In a robot's elbow, a hollow shaft leaves a greased gearbox and enters the forearm. This part keeps the shaft's bearing in the forearm and keeps the grease in the gearbox. All distances are from the forearm's rear face.

Requirements:

- The forearm, in cast aluminium, has an 80 bore with the bearing in it: 55 x 80 x 13, its outer ring 3 below the face. The ring must be held endways, and nothing may touch the inner ring or the seals beside it.
- The shaft carries a hardened sleeve, 62 across, for a lip seal 62 x 80 x 10. The seal is pressed in from the gearbox side.
- Four M5 threads, 13 deep, on a 95 circle in the forearm's face.
- Free space behind the face: 116 across and 20 deep.
- Warm grease inside; 1,500 a year.

The seal must run true to the bearing, so the cap centres itself in the bearing's own bore. Its spigot is 79.96 across and 3.25 mm long. With a 72 mm bore, and 0.5 chamfers inside and out, it meets the ring on a band 3 mm wide, from 73 to 79 across, and touches nothing else.

A 3 mm spigot would reach the ring only at nominal size: the bearing may be up to 0.15 narrower than 13, and the spigot would then fall that much short. The forearm's designer is asked to keep the bore 16 ±0.05 deep, so that the ring lies 2.95 to 3.2 below the face. At 3.25 ±0.05 the spigot then always lands on it. The flange stands 0.25 off the forearm at nominal size and 0.35 at most, and liquid gasket under it fills the gap and keeps the grease in.

On the gearbox side an 80 mm seat, 10 deep, takes the seal flush. The same 72 mm bore leaves a ledge behind it, so the seal cannot be pushed through into the bearing.

The flange is 110 across and 13.75 thick. Its 5.5 mm screw holes on the 95 circle then have 4.75 mm of metal both toward the seal and toward the rim, and 3 mm stays free round the outside.

Everything but the four holes is round, so it is turned from thick C45 tube, which saves boring out the middle.

The part in build123d (millimetres):

```python
"""Bearing cap. z runs into the forearm, whose rear face is at z = 340. PROFILES also holds the robot's other turned parts."""

import math
from build123d import *

def circle_of(r, count, first=0.0, step=None, about=(0, 0)):
    """Points on a bolt circle."""
    turns = [math.radians(first + k * (step or 360 / count)) for k in range(count)]
    return [(about[0] + r * math.cos(a), about[1] + r * math.sin(a)) for a in turns]


FOREARM_LENGTH = 1225
WRIST_LENGTH = 225
SEAL_LEAD = 2
PILOT_PLAY, WIDE_PLAY, SEAT_FIT, PRESS, HUB_PRESS = 0.04, 0.2, 0.01, 0.02, 0.04
SHIM = 0.5
HOB_ROOM = 12
CLEARANCE = {3: 3.4, 4: 4.5, 5: 5.5, 6: 6.6, 8: 9, 10: 11, 12: 13.5, 16: 17.5, 20: 22}
COUNTERBORE = {4: 8, 5: 9.5, 6: 11, 8: 15, 10: 18, 12: 19.5, 16: 26}
DRUM_TOP = 205
DRUM_FLOOR = 197
TUBE_D, TUBE_BORE, TUBE_TOP = 90, 80, 388
S_MODULE, S_PINION_TEETH, S_GEAR_TEETH = 2.5, 28, 84
S_HUB_D, S_HUB_TOP = 144, 336
STOP_PIN_D = 50
STOP_PIN_Z = (261, 342)
STOP_SCREW_SEAT = 277
WELL_D = 290
ADAPTER_T = 20
BIG_MOTOR = dict(flange=180, spigot=114.3, circle=200, screw=12, shaft=35, reach=79, key=10, key_top=20.5)
SMALL_MOTOR = dict(flange=130, spigot=110, circle=145, screw=8, shaft=24, reach=58, key=8, key_top=15)
SHAFT_SHOULDER = 5
PIN_D, PIN_SEAT, PIN_DEPTH, PIN_COLLAR, PIN_END, SHRINK_FIT = 45, 55, 60, 17, 57, 0.08
KEEPER, PINION_KEEPER, MITRE_KEEPER = (52, 12, 12, 5), (32, 8, 8, 8), (34, 8.5, 6, 8.5)
GEARBOX_BACK = 135
NOSE_FACE = 350
WRIST_MODULE, PINION_TEETH, SHAFT_GEAR_TEETH, GEAR_FACE = 2, 34, 51, 16
GEAR_PLANE = {"T": 166, "B": 188, "R": 222}
R_CARRIER_FACE = 1042
R_BEARING_Z, BEARING_CAP_Z, BEARING_CAP_SCREWS = (343, 356), 326, circle_of(47.5, 4, 45)
R_TUBE = dict(d=60, bore=44, seat=55, start=260, hub=282, key=271, track=890, spline=(1, 52, 28), end=958)
B_TUBE = dict(d=40, bore=25, seat=35, start=217, bearing=(238, 258), key=227.5, spline=(1, 35, 22), end=1050)
T_SHAFT = dict(d=22, seat=17, stub=15, start=163, bearing=(198, 215.5), key=181, spline=(0.8, 20, 17), end=1073)
NECK_FACE = R_CARRIER_FACE - FOREARM_LENGTH
BARREL_Y = (-65, 48)
NECK_BORE = 70
SLEEVE_Z = (60, 8 - NECK_FACE)
QUILL_D, QUILL_END, QUILL_BEARINGS, MITRE_SHAFT_END = 40, 196, (SLEEVE_Z[0], 140), 168
NEEDLE_BEARING, NEEDLES_AT = (22, 28, 12), 128
QUILL_SEATS = (32 + HUB_PRESS, NEEDLE_BEARING[1] - PRESS)
MITRE_LIP = (28, 5.5)
B_DRUM_R = 116
B_ROOM_D = 204
GEAR_FLOOR = 68
SIDE_TEETH = 30
TRUNNION_D = 75
TRUNNION_SEAL = 90
TRUNNION_SPIGOT = 46
T_CARRIER_D = 104
T_CARRIER_FACE = 210
FLANGE_D = 160
FLANGE_BORE = 63
SEALS = {"Tube": (TUBE_D, 110, 12), "Input": (50, 72, 8), "R": (62, 80, 10), "B": (50, 62, 7), "T": (28, 40, 5), "Forearm": (R_TUBE["seat"], 72, 8),
         "Quill": (45, 62, 8), "Small": (*NEEDLE_BEARING[:2], 4), "Fork": (TRUNNION_D, TRUNNION_SEAL, 6)}
EYE_R = 65
EYE_BORE = 75 - PRESS
CAP_T = 30
EYE_LEDGE = 13
RING_SEAT = 6
CUT = Mode.SUBTRACT


def point(axis, level, uv=(0, 0)):
    k = "XYZ".index(axis)
    return Vector(*uv[:k], level, *uv[k:2])


def facing(way, level, uv=(0, 0)):
    """A place whose z points that way, such as "-Y"."""
    return Location(Plane(point(way[1], level, uv), x_dir=point(way[1], 0, (1, 0)), z_dir=point(way[1], int(way[0] + "1"))))


def spots(way, level, points):
    return [facing(way, level, p) for p in points]


def outline(corners):
    """A face through corners (u, v) or (u, v, radius)."""
    runs = []
    for before, here, after in zip([corners[-1], *corners], corners, [*corners[1:], corners[0]]):
        p = Vector(here[:2])
        a, b = (Vector(before[:2]) - p).normalized(), (Vector(after[:2]) - p).normalized()
        r, half = (here[2] if len(here) > 2 else 0), math.radians(a.get_angle(b)) / 2
        runs.append([p + a * (r / math.tan(half)), p + (a + b).normalized() * (r / math.sin(half) - r), p + b * (r / math.tan(half))] if r else [p])
    edges = []
    for run, following in zip(runs, [*runs[1:], runs[0]]):
        edges += [Edge.make_three_point_arc(*run)] if len(run) > 1 else []
        edges += [Edge.make_line(run[-1], following[0])] if (run[-1] - following[0]).length > 1e-6 else []
    face = Face(Wire(edges))
    return face if face.normal_at().Z > 0 else outline(corners[::-1])


def turned(profile, axis="Z", at=(0, 0), mode=Mode.ADD):
    """Revolves a profile of (radius, level) or (radius, level, corner radius)."""
    solid = Solid.revolve(Plane.XZ * outline(profile), 360, Axis.Z)
    return add(facing("+" + axis, 0, at) * solid, mode=mode)


def holes(places, profile):
    tool = Solid.revolve(Plane.XZ * outline(profile), 360, Axis.Z)
    add([at * tool for at in places], mode=CUT)


def drilled(places, d, depth):
    holes(places, [(0, 0), (d / 2, 0), (d / 2, -depth), (0, -depth)])


def spline_sizes(spline):
    """Diameters: the neck behind the teeth, the socket's bore, and the teeth's tips."""
    module, teeth, _ = spline
    return module * (teeth - 2.75), module * (teeth - 1), module * (teeth + 2)


FOREARM_START = NOSE_FACE - 10
R_BEARING_SEAT = 80
CAP_GAP = 0.25  # between flange and forearm, for liquid gasket: the spigot lands on the bearing's outer ring first


def stepped(start, *steps, c=0.5):
    """An outside of (diameter, end), with a chamfer at both ends."""
    line = [p for (d, end), low in zip(steps, [start, *[s[1] for s in steps]]) for p in ((d / 2, low), (d / 2, end))]
    (r0, z0), (r1, z1) = line[0], line[-1]
    return [(r0 - c, z0), (r0, z0 + abs(c)), *line[1:-1], (r1, z1 - abs(c)), (r1 - c, z1)]


def hollow(start, *steps):
    return stepped(start, *steps, c=-0.5)


def coned(outside, drop=SEAL_LEAD, end=1):
    """An outside whose upper (1) or lower (-1) end leads a seal's lip up a polished cone of 1 in 2."""
    *rest, (r, _), (_, z) = outside[::end]
    return [*rest, (r, z - 2 * drop * end), (r - drop, z)][::end]


def lathe_body(outside, bore=None):
    turned([*outside, *(bore[::-1] if bore else [(0, outside[-1][1]), (0, outside[0][1])])])


def tip_d(module, teeth):
    return module * (teeth + 2)


def pinion_profile(axis):
    """From the motor's flange face"""
    start = GEAR_PLANE[axis] - GEARBOX_BACK
    end, shaft_end = max(start + GEAR_FACE, SMALL_MOTOR["reach"] + 3), SMALL_MOTOR["reach"] + 1
    nose = [(40, end)] if end > start + GEAR_FACE else []
    return stepped(SHAFT_SHOULDER, (40, start), (tip_d(WRIST_MODULE, PINION_TEETH), start + GEAR_FACE), *nose), hollow(SHAFT_SHOULDER, (SMALL_MOTOR["shaft"], shaft_end), (33, end))


def spline_neck(shaft):
    """From and to, of the neck that the hob runs out in."""
    teeth = shaft["end"] - shaft["spline"][2]
    return teeth - HOB_ROOM, teeth


def shaft_profile(shaft, *steps, front=None):
    """A wrist shaft up to its spline, before the neck is cut."""
    bore = [(shaft["bore"] / 2, shaft[k]) for k in ("start", "end")] if "bore" in shaft else None
    return stepped(shaft["start"], *steps, (front or shaft["d"], spline_neck(shaft)[0]), (spline_sizes(shaft["spline"])[2], shaft["end"])), bore


SHAFT_GEAR_D, SIDE_GEAR_D, SIDE_GEAR_Z = tip_d(WRIST_MODULE, SHAFT_GEAR_TEETH), tip_d(WRIST_MODULE, SIDE_TEETH), (70, 82)
MITRE_BACK, CROSS_BEARINGS, SIDE_HUB_END = 31, (33, GEAR_FLOOR - 12), SIDE_GEAR_Z[1] + 2
MITRE_SEAT = MITRE_BACK + SHIM  # the shim behind each mitre gear is chosen to set its mesh
STUB_D, STUB_BORE = T_SHAFT["stub"] + SEAT_FIT, T_SHAFT["stub"] - PRESS  # the T drive's hubs hold 80 N m by their fit; its peak is 35
S_GEAR_Z, S_PINION_Z = (S_HUB_TOP - 3, S_HUB_TOP + 19), (56, BIG_MOTOR["reach"] + 1)
PROFILES = {
    "cable tube": (coned(stepped(DRUM_FLOOR - 12, (TUBE_D - 0.15, DRUM_FLOOR), (124, DRUM_TOP), (TUBE_D, TUBE_TOP), c=1)), stepped(DRUM_FLOOR - 12, (TUBE_BORE, TUBE_TOP), c=-2)),
    "centre gear": (stepped(S_GEAR_Z[0], (tip_d(S_MODULE, S_GEAR_TEETH), S_GEAR_Z[1])), hollow(S_GEAR_Z[0], (S_HUB_D, S_HUB_TOP), (98, S_GEAR_Z[1]))),
    "S pinion": (stepped(SHAFT_SHOULDER, (56, S_PINION_Z[0]), (tip_d(S_MODULE, S_PINION_TEETH), S_PINION_Z[1])), hollow(SHAFT_SHOULDER, (BIG_MOTOR["shaft"], S_PINION_Z[1]))),
    **{f"{axis} pinion": pinion_profile(axis) for axis in "RBT"},
    "R gear": (stepped(GEAR_PLANE["R"], (SHAFT_GEAR_D, GEAR_PLANE["R"] + GEAR_FACE), (78, R_TUBE["hub"])),
               hollow(GEAR_PLANE["R"], (62, B_TUBE["bearing"][1]), (R_TUBE["seat"] - PILOT_PLAY - HUB_PRESS, R_TUBE["hub"]))),
    "B gear": (coned(stepped(GEAR_PLANE["B"], (SHAFT_GEAR_D, GEAR_PLANE["B"] + GEAR_FACE), (56, GEAR_PLANE["R"] - 2), (SEALS["B"][0], B_TUBE["bearing"][0])), 3.5),
               hollow(GEAR_PLANE["B"], (40, T_SHAFT["bearing"][1]), (B_TUBE["seat"] - HUB_PRESS, B_TUBE["bearing"][0]))),
    "T gear": (coned(stepped(GEAR_PLANE["T"], (SHAFT_GEAR_D, GEAR_PLANE["T"] + GEAR_FACE), (32, GEAR_PLANE["B"] - 2), (SEALS["T"][0], T_SHAFT["bearing"][0]))),
               hollow(GEAR_PLANE["T"], (STUB_BORE, T_SHAFT["bearing"][0]))),
    "side gear": (stepped(GEAR_FLOOR, (24, SIDE_GEAR_Z[0]), (SIDE_GEAR_D, SIDE_GEAR_Z[1]), (24, SIDE_HUB_END)), hollow(GEAR_FLOOR, (STUB_BORE, SIDE_HUB_END))),
    "idler gear": (stepped(SIDE_GEAR_Z[0], (SIDE_GEAR_D, SIDE_GEAR_Z[1])), hollow(SIDE_GEAR_Z[0], (28, SIDE_GEAR_Z[1] - 10), (32 - SEAT_FIT, SIDE_GEAR_Z[1]))),
    "idler pin": (stepped(GEAR_FLOOR - 2.5, (14 - PRESS, GEAR_FLOOR), (18, SIDE_GEAR_Z[1] - 10), (12 - SEAT_FIT, SIDE_GEAR_Z[1])), None),
    "R tube": shaft_profile(R_TUBE, (R_TUBE["seat"] - PILOT_PLAY, R_BEARING_Z[0]), (R_TUBE["seat"] + SEAT_FIT, R_BEARING_Z[1]), (R_TUBE["d"], R_TUBE["track"]), front=R_TUBE["seat"]),
    "B tube": shaft_profile(B_TUBE, (B_TUBE["seat"] + SEAT_FIT, B_TUBE["bearing"][1])),
    "T shaft": shaft_profile(T_SHAFT, (STUB_D, T_SHAFT["bearing"][0]), (T_SHAFT["seat"] + SEAT_FIT, T_SHAFT["bearing"][1])),
    "R spacer": (coned(stepped(R_TUBE["hub"], (SEALS["R"][0], R_BEARING_Z[0])), 1.5, -1), hollow(R_TUBE["hub"], (R_TUBE["seat"], R_BEARING_Z[0]))),
    "bearing cap": (stepped(BEARING_CAP_Z, (110, FOREARM_START - CAP_GAP), (R_BEARING_SEAT - PILOT_PLAY, R_BEARING_Z[0])), hollow(BEARING_CAP_Z, (80, BEARING_CAP_Z + 10), (72, R_BEARING_Z[0]))),
    "cross shaft": (stepped(12, (STUB_D, MITRE_SEAT), (22, CROSS_BEARINGS[0]), (T_SHAFT["seat"] + SEAT_FIT, GEAR_FLOOR), (STUB_D, SIDE_HUB_END + 3)), None),
    "bearing carrier": (stepped(CROSS_BEARINGS[0], (TRUNNION_SPIGOT - PILOT_PLAY, BARREL_Y[1]), (TRUNNION_D, GEAR_FLOOR))[:3] + coned(stepped(BARREL_Y[1], (TRUNNION_D + SEAT_FIT, GEAR_FLOOR)), 1.5, -1),
                        hollow(CROSS_BEARINGS[0], (40, CROSS_BEARINGS[0] + 12), (35, CROSS_BEARINGS[1]), (40, GEAR_FLOOR))),
    "bearing sleeve": (stepped(SLEEVE_Z[0], (NECK_BORE - PILOT_PLAY, SHIM - NECK_FACE), (96, SLEEVE_Z[1])),
                       hollow(SLEEVE_Z[0], (62, QUILL_BEARINGS[0] + 12), (56, QUILL_BEARINGS[1]), (62, SLEEVE_Z[1]))),
    "B quill": (coned(stepped(MITRE_SEAT, (QUILL_D + SEAT_FIT, QUILL_BEARINGS[1] + 12), (SEALS["Quill"][0], QUILL_END))),
                hollow(MITRE_SEAT, (QUILL_SEATS[0], MITRE_SEAT + 9), (26.5, NEEDLES_AT), (QUILL_SEATS[1], MITRE_SHAFT_END - 2), (spline_sizes(B_TUBE["spline"])[1], QUILL_END))),
    "mitre shaft": (coned(stepped(12, (STUB_D, MITRE_SEAT + 9), (20, MITRE_SEAT + 11), (NEEDLE_BEARING[0], MITRE_SHAFT_END)), 1), None),
    "centring ring": (stepped(-14, (FLANGE_BORE - PRESS, RING_SEAT)), hollow(-14, (50, RING_SEAT))),
    "stop pin": (stepped(STOP_PIN_Z[0], (STOP_PIN_D + SHRINK_FIT, STOP_PIN_Z[1]), c=1), [*hollow(STOP_PIN_Z[0], (20, STOP_SCREW_SEAT), (CLEARANCE[12], STOP_PIN_Z[1]))[:4], (CLEARANCE[12] / 2, STOP_PIN_Z[1])]),
    "tool flange": (stepped(T_CARRIER_FACE - 3, (FLANGE_D, WRIST_LENGTH), c=1), hollow(T_CARRIER_FACE - 3, (T_CARRIER_D, T_CARRIER_FACE), (FLANGE_BORE, WRIST_LENGTH))),
    "motor adapter": (stepped(0, (WELL_D - 0.1, ADAPTER_T), c=1), hollow(0, (60, ADAPTER_T - 15), (72, ADAPTER_T - 5), (BIG_MOTOR["spigot"], ADAPTER_T))),
    "reducer cover": ([*stepped(-2, (B_ROOM_D - 0.1, 0), (2 * B_DRUM_R, 5)), (102, 5), (92, 15)], None),
    "pivot pin": (stepped(-PIN_DEPTH, (PIN_SEAT + SHRINK_FIT, 0), (62, PIN_COLLAR - 3), (54, PIN_COLLAR), (PIN_D + SEAT_FIT, PIN_END - 0.5), c=1), None),  # the keeper nips the bearing's ring
    "keeper": (stepped(0, KEEPER[:2]), hollow(0, (CLEARANCE[KEEPER[2]], KEEPER[3]), (COUNTERBORE[KEEPER[2]], KEEPER[1]))),
    "pinion keeper": (stepped(0, PINION_KEEPER[:2]), None),
    "mitre keeper": (stepped(0, (MITRE_LIP[0] - WIDE_PLAY, MITRE_LIP[1]), MITRE_KEEPER[:2]), None),
    "eye cap": ([*stepped(-EYE_LEDGE, (EYE_BORE - WIDE_PLAY, 0), (2 * EYE_R - 6, 15))[:-1], (54, CAP_T)], None),
    "guide pin": ([(4, -16), (5, -15), (5, -3), (3.8, -3), (3.8, 0), (10, 0), (10, 25), (3, 45)], None),
}

with BuildPart() as cap:
    lathe_body(*PROFILES["bearing cap"])
    drilled(spots("-Z", BEARING_CAP_Z, BEARING_CAP_SCREWS), CLEARANCE[5], FOREARM_START - BEARING_CAP_Z)

result = cap.part
```
